Design the flexible body of a 22 mm vacuum cup, the smallest we supply, at 5,000 a year. It grips oiled sheet at -0.6 bar with 16 N and keeps 8 N of payload at rest on a firm stop. It must absorb 4 mm of height difference, or a sheet tilted by 10 degrees.

Its neighbour is a metal insert. From the insert's bare lower face upward:

- flange 21 mm across, up to 3.5 mm
- rib 23 mm across, from 1.2 to 2.7 mm
- foot 16 mm across at 6 mm, with a 4 mm air hole

A spanner needs all the space under that face. The clear patch on the panel is 28.6 mm across.

There is little area to spare. Sealing at 21.8 mm gives 373 mm² × 0.06 = 22 N at most, against 16 N, so I put the sealing edge almost at the rim of the 23 mm lip.

The fold must close with very little force, so its walls are 0.8 mm. The stroke is 4.5 mm, and 10 degrees of tilt uses 3.8 mm of it.

The insert is as wide as the cup itself. The collar therefore grows to 27 mm, which leaves 2 mm of rubber outside the rib, and steps in to an 18 mm neck below the fold.

The stop is an 11 mm support with two rings of eight short arcs, 1 mm high. They leave about 5 mm² for air, less than the hole, which I accept for so small a volume.

Twelve low bars form the tread. They end 0.5 mm from the foot of the sealing edge, too close for an oil groove. The material is NBR, transfer moulded onto the insert.

The model, in build123d:

```python
"""Cup 22."""

import math
from dataclasses import dataclass
from build123d import *

@dataclass(frozen=True)
class Port:
    """Female pipe thread to ISO 228-1, and the hexagon round it."""

    name: str
    major: float
    minor: float
    pitch: float
    depth: float  # to the floor
    relief_d: float  # thread relief
    air_d: float  # reamed hole in the floor
    hex_af: float
    corner_d: float  # the hexagon's corners are turned off


@dataclass(frozen=True)
class Insert:
    port: Port
    hex_h: float  # higher than an open-ended spanner is thick
    flange_d: float
    flange_h: float
    foot_d: float  # flat that backs the support
    rib_w: float  # ring rib that locks into the collar


G18 = Port("G1/8", major=9.728, minor=8.566, pitch=0.907, depth=10, relief_d=10, air_d=4, hex_af=13, corner_d=14.5)
INSERT_XS = Insert(G18, hex_h=7, flange_d=21, flange_h=6, foot_d=16, rib_w=1)  # cup 22
RIB_FROM, RIB_TO = 1.2, 2.7  # above the flange's bare face
FLARE_FROM = 3.5  # where the flange starts to narrow to its foot
FOOT_R = 2
RIB_R = 0.4  # no sharp edge cuts the rubber


@dataclass(frozen=True)
class Fold:
    """Walls and hinges of the bellows.

    Supple at neck and waist, it closes with enough pull left to keep the rated payload on the support's studs.
    The mean wall stays under 3, so that the fold strips off the mould's core.
    """

    lower: tuple  # wall of the cone on the collar: at the neck, and at the crest
    upper: tuple  # wall of the cone under the lip: at the crest, and at the waist
    lip: float  # wall at the lip's root, measured along the centre line
    waist: float  # from the throat out to the corner that the waist's radius rounds
    waist_hinge: float  # radius outside the waist
    crest_hinge: float  # radius inside the crest: the closed fold keeps an open loop there
    root_hinge: float  # radii in the gap between fold and support
    root_h: float  # floor of that gap, which the waist sinks into
    ring: float = 0  # height at the throat of a ring inside the waist, which holds it wide and round under full pull


@dataclass(frozen=True)
class Body:
    """Half section of a cup. A size in _h stands above the collar's end, one in _drop lies below the lip plane."""

    insert: Insert
    fold: Fold
    height: float  # mounting face to lip plane
    stroke: float  # lip plane to the studs of the support
    lip_d: float
    seal_d: float
    rim: float  # upright edge of the lip
    bead: float  # sealing edge, proud of the dish
    dome: float  # shoulder on the lip's back, proud of a straight cone
    throat_d: float
    throat_drop: float
    crest_d: float
    crest_drop: float
    crest_land: float
    neck_d: float
    neck_h: float
    collar_d: float
    collar_h: float
    support_d: float
    stud: float  # height of the support's studs, and of the air's way between them
    bore_d: float
    blend: float  # the edges of collar, crest, throat and rim are rounded in proportion to it

    @property
    def top(self):
        return self.height - self.insert.hex_h

    @property
    def bead_r(self):
        return self.seal_d / 2 - self.bead

    @property
    def waist(self):
        r = self.throat_d / 2 + self.fold.waist
        return Vector(r, self.dish_z(r) - self.fold.lip)

    @property
    def shoulder(self):
        rim = Vector(self.lip_d / 2, self.top - self.rim)
        return self.waist + (rim - self.waist) * SHOULDER_AT - Vector(0, self.dome)

    @property
    def crest_z(self):
        return self.top - self.crest_drop

    @property
    def pad_z(self):
        return self.top - self.stroke - self.stud

    def dish_z(self, r):
        """Height of the lip's working face at radius r."""
        slope = (self.throat_drop - self.bead) / (self.bead_r - self.throat_d / 2)
        return self.top - self.bead - slope * (self.bead_r - r)


FOLD_22 = Fold((0.8, 0.8), (0.8, 0.8), lip=1, waist=0.5, waist_hinge=0.8, crest_hinge=1.1, root_hinge=0.8, root_h=9.5)
BODY_22 = Body(INSERT_XS, FOLD_22, height=26.5, stroke=4.5, lip_d=23, seal_d=21.8, rim=1.2, bead=0.4, dome=0,
               throat_d=15, throat_drop=2, crest_d=22, crest_drop=5.5, crest_land=0.8,
               neck_d=18, neck_h=9.7, collar_d=27, collar_h=7.5, support_d=11, stud=1, bore_d=5.5, blend=0.4)
SUPPORT_DRAFT = 4  # degrees
RING_SLOPE, RING_R = 20, 2  # underside of the waist's ring, which rides over the mould's core: degrees, root radius
SHOULDER_AT = 0.85  # of the way from waist to rim
BACK_RIBS = 12  # on the back of each domed lip; two lie in the seam
BACK_RIB_SPAN = (0.15, 0.85, 1)  # start, peak and end, of the way from waist to shoulder: the peak lies outside the crest
BACK_RIB_H = 0.008  # in lip diameters; so low that the mould's ring slides off sideways
BACK_RIB_FLANK = 10  # degrees to the lip's back, for the same reason
SEAM_W, SEAM_H = 0.4, 0.15  # line that the mould's split ring leaves


@dataclass(frozen=True)
class Ring:
    """Lugs, studs or channels evenly spaced round the centre line; each runs from radius inner to outer."""

    form: str
    count: int
    first: float  # angle from the seam
    inner: float
    outer: float
    width: float


@dataclass(frozen=True)
class Tread:
    lugs: tuple  # the rings of one row, from the throat outward
    high: tuple  # lug height at the throat end and at the rim end
    grooves: tuple = ()  # oil grooves: inner and outer radius
    branches: Ring | None = None  # drain the oil groove toward the throat
    lands: Ring | None = None  # interrupt the oil grooves
    depth: float = 0.3  # of the grooves
    rim_lines: tuple = ()  # fine grooves round the rim, below the lip plane


def rows(count, first, *lugs):
    """Rings that stand in line, as radial rows; each lug is (form, inner, outer, width)."""
    return tuple(Ring(form, count, first, inner, outer, width) for form, inner, outer, width in lugs)


VEE, NOTCH = 0.4, 0.3  # depth of a lug's point and of the notch in its tail, in widths
STUD_CORNER = 0.1  # in widths
EYE = 0.35  # dimple in a round stud, in widths
RIM_LINE = 0.3  # depth of its vee
TREAD_22 = Tread(rows(12, 25, ("bar", 8, 10, 1.5)), high=(0.3, 0.1))
STUDS_22 = (Ring("arc", 8, 22.5, 3, 3.8, 1.7), Ring("arc", 8, 0, 4.5, 5.3, 2.6))


def half_section(corners):
    """Sketch in the xz plane through corners, each (radius from the centre line, height, fillet)."""
    with BuildSketch(Plane.XZ) as section:
        with BuildLine():
            FilletPolyline([c[:2] for c in corners], radius=[c[2] for c in corners], close=True)
        make_face()
    return section.sketch


def flange_section(insert):
    """The buried part of an insert: ring rib, flare and foot."""
    edge = insert.flange_d / 2
    rib = edge + insert.rib_w
    return half_section([
        (0, 0, 0),
        (edge, 0, 0),
        (edge, RIB_FROM, RIB_R),
        (rib, RIB_FROM, RIB_R),
        (rib, RIB_TO, RIB_R),
        (edge, RIB_TO, RIB_R),
        (edge, FLARE_FROM, 0),
        (insert.foot_d / 2, insert.flange_h, FOOT_R),
        (0, insert.flange_h, 0),
    ])


def outside(b, proud=0):
    """Corners of the outside, from the collar's end up to the crest."""
    edge = b.blend / 2
    return [
        (b.collar_d / 2 + proud, 0, 0),
        (b.collar_d / 2 + proud, b.collar_h, 2 * b.blend),
        (b.neck_d / 2 + proud, b.neck_h, b.fold.lower[0]),
        (b.crest_d / 2 + proud, b.crest_z - b.crest_land / 2, edge),
        (b.crest_d / 2 + proud, b.crest_z + b.crest_land / 2, edge),
    ]


def inner_face(start, end, walls):
    """Two points on the inside of a cone that runs from start to end outside, and has these walls there."""
    inward = (end - start).normalized().rotate(Axis.Z, 90)
    return start + inward * walls[0], end + inward * walls[1]


def crossing(first, second):
    """Where two lines meet; each is given by two points."""
    (a, b), (c, d) = first, second
    point = a + (b - a) * ((c - a).cross(d - c).Z / (b - a).cross(d - c).Z)
    return point.X, point.Y


def under_throat(b, upper):
    """Corners from the throat to the inside of the upper cone: one bend, or the underside of the waist's ring."""
    fold, throat = b.fold, b.throat_d / 2
    if not fold.ring:
        return [(*crossing(upper, (Vector(throat, 0), Vector(throat, b.top))), fold.upper[1] + fold.waist_hinge)]
    edge = Vector(throat, b.top - b.throat_drop - fold.ring)
    underside = (edge, edge + Vector(1, 0).rotate(Axis.Z, -RING_SLOPE))
    return [(edge.X, edge.Y, b.blend / 2), (*crossing(upper, underside), RING_R)]


def inside(b):
    """Corners of the inside, from under the throat down to the foot of the support."""
    fold = b.fold
    neck, crest_from, crest_to = (Vector(corner[:2]) for corner in outside(b)[2:])
    lower, upper = inner_face(neck, crest_from, fold.lower), inner_face(crest_to, b.waist, fold.upper)
    foot = b.support_d / 2 + (b.pad_z - fold.root_h) * math.tan(math.radians(SUPPORT_DRAFT))
    return [
        *under_throat(b, upper),
        (*crossing(upper, lower), fold.crest_hinge),
        (*crossing(lower, (Vector(0, fold.root_h), Vector(foot, fold.root_h))), fold.root_hinge),
        (foot, fold.root_h, fold.root_hinge),
    ]


def cup_section(b):
    """The rubber: up the outside from the collar to the rim, and down the inside to the bore."""
    lip, bore, edge = b.lip_d / 2, b.bore_d / 2, b.blend / 2
    shoulder = [(b.shoulder.X, b.shoulder.Y, 0)] if b.dome else []
    return half_section([
        (bore, 0, 0),
        *outside(b),
        (b.waist.X, b.waist.Y, b.fold.waist_hinge),
        *shoulder,
        (lip, b.top - b.rim, 0),
        (lip, b.top, edge),
        (b.seal_d / 2, b.top, 0),  # sealing edge
        (b.bead_r, b.top - b.bead, 0),
        (b.throat_d / 2, b.top - b.throat_drop, edge),
        *inside(b),
        (b.support_d / 2, b.pad_z, 0),  # support, which ends the stroke
        (bore, b.pad_z, 0),
    ])


def seam(b):
    """The fine upright line on collar and fold where the mould's ring is split."""
    proud, sunk = outside(b, SEAM_H), outside(b, -SEAM_W)
    corners = [*proud, (b.waist.X + SEAM_H, b.waist.Y, 0), (b.waist.X - SEAM_W, b.waist.Y, 0), *reversed(sunk)]
    with BuildPart() as line:
        extrude(half_section(corners), SEAM_W / 2, both=True)
    return line.part


def back_rib(b):
    """One rib on the back of the lip: a low ridge that swells toward the shoulder. Its base lies in the rubber."""
    high = BACK_RIB_H * b.lip_d
    sunk = high / 2
    half = (high + sunk) / math.tan(math.radians(BACK_RIB_FLANK))
    start, peak, end = (b.waist + (b.shoulder - b.waist) * share for share in BACK_RIB_SPAN)
    with BuildPart() as rib:
        with BuildSketch(Plane.YZ.offset(peak.X)) as ridge:
            Polygon((0, peak.Y - high), (half, peak.Y + sunk), (-half, peak.Y + sunk), align=None)
        loft([Vertex(start.X, 0, start.Y + sunk), ridge.sketch, Vertex(end.X, 0, end.Y + sunk)], ruled=True)
    return rib.part


def lug_outline(ring, corner=0):
    """One lug on the x axis; its point or round end looks at the centre. corner: its fillets, in widths."""
    inner, outer, half = ring.inner, ring.outer, ring.width / 2
    shoulder = inner + VEE * ring.width / (2 if ring.form == "block" else 1)
    notch = [(outer - NOTCH * ring.width, 0)] if ring.form in ("chevron", "crescent") else []
    with BuildSketch() as lug:
        if ring.form in ("arrow", "chevron", "shield", "crescent", "block"):
            with BuildLine():
                if ring.form in ("arrow", "chevron"):
                    Polyline((shoulder, half), (inner, 0), (shoulder, -half))
                else:
                    ThreePointArc((shoulder, half), (inner, 0), (shoulder, -half))
                Polyline((shoulder, -half), (outer, -half), *notch, (outer, half), (shoulder, half))
            make_face()
            if corner:
                fillet(lug.vertices(), corner * ring.width)
        elif ring.form == "arc":
            Circle(outer)
            Circle(inner, mode=Mode.SUBTRACT)
            Rectangle(2 * outer, ring.width, align=(Align.MIN, Align.CENTER), mode=Mode.INTERSECT)
        else:
            with Locations(((inner + outer) / 2, 0)):
                if ring.form == "oblong":
                    SlotOverall(outer - inner, ring.width)
                elif ring.form == "bar":
                    Rectangle(outer - inner, ring.width)
                else:
                    Circle(half)
                if ring.form == "eye":
                    Circle(EYE * half, mode=Mode.SUBTRACT)
    return lug.sketch


def pattern(rings, z=0):
    """All the studs or channels of these rings, as a sketch at height z."""
    with BuildSketch(Plane.XY.offset(z)) as sketch:
        for ring in rings:
            one = lug_outline(ring, STUD_CORNER)
            with PolarLocations(0, ring.count, ring.first):
                add(one)
    return sketch.sketch


def layer(b, inner, outer, below, above):
    """Section of a layer that follows the dish; above: its height at the inner and at the outer radius."""
    return half_section([
        (inner, b.dish_z(inner) - below, 0),
        (outer, b.dish_z(outer) - below, 0),
        (outer, b.dish_z(outer) + above[1], 0),
        (inner, b.dish_z(inner) + above[0], 0),
    ])


def tread_row(b, tread):
    """One row of lugs. They fade toward the rim, so that the sealing edge touches first."""
    inner, outer = tread.lugs[0].inner - b.blend, tread.lugs[-1].outer + b.blend
    with BuildPart() as row:
        for lug in tread.lugs:
            extrude(lug_outline(lug), b.top + b.rim)
        extrude(layer(b, inner, outer, tread.depth, tread.high), inner, both=True, mode=Mode.INTERSECT)
    return row.part


def oil_grooves(b, tread):
    """Ring grooves inside the sealing band, with their branches or interruptions."""
    with BuildPart() as grooves:
        with BuildSketch():
            for inner, outer in reversed(tread.grooves):
                Circle(outer)
                Circle(inner, mode=Mode.SUBTRACT)
            if tread.branches:
                add(pattern([tread.branches]))
            if tread.lands:
                add(pattern([tread.lands]), mode=Mode.SUBTRACT)
        extrude(amount=b.top + b.rim)
        revolve(layer(b, b.throat_d / 2, b.bead_r, tread.depth, (b.bead, b.bead)), Axis.Z, mode=Mode.INTERSECT)
    return grooves.part


b = BODY_22
tread = TREAD_22
studs = STUDS_22

with BuildPart() as cup:
    # collar, fold, lip and support, round the room of the insert's flange
    revolve(cup_section(b), Axis.Z)
    revolve(flange_section(b.insert), Axis.Z, mode=Mode.SUBTRACT)
    if tread.rim_lines:
        with BuildSketch(Plane.XZ):
            with Locations([(b.lip_d / 2, b.top - drop) for drop in tread.rim_lines]):
                RegularPolygon(RIM_LINE, 4)
        revolve(axis=Axis.Z, mode=Mode.SUBTRACT)
    # mould seam, and ribs that stiffen the lip
    line = seam(b)
    with PolarLocations(0, 2):
        add(line)
    if b.dome:
        rib = back_rib(b)
        with PolarLocations(0, BACK_RIBS):
            add(rib)
    # studs of the support: the sheet rests on them, and air passes between them to the bore
    extrude(pattern(studs, b.pad_z), b.stud)
    # tread of the lip
    if tread.grooves:
        add(oil_grooves(b, tread), mode=Mode.SUBTRACT)
    row = tread_row(b, tread)
    with PolarLocations(0, tread.lugs[0].count, tread.lugs[0].first):
        add(row)

result = cup.part
```
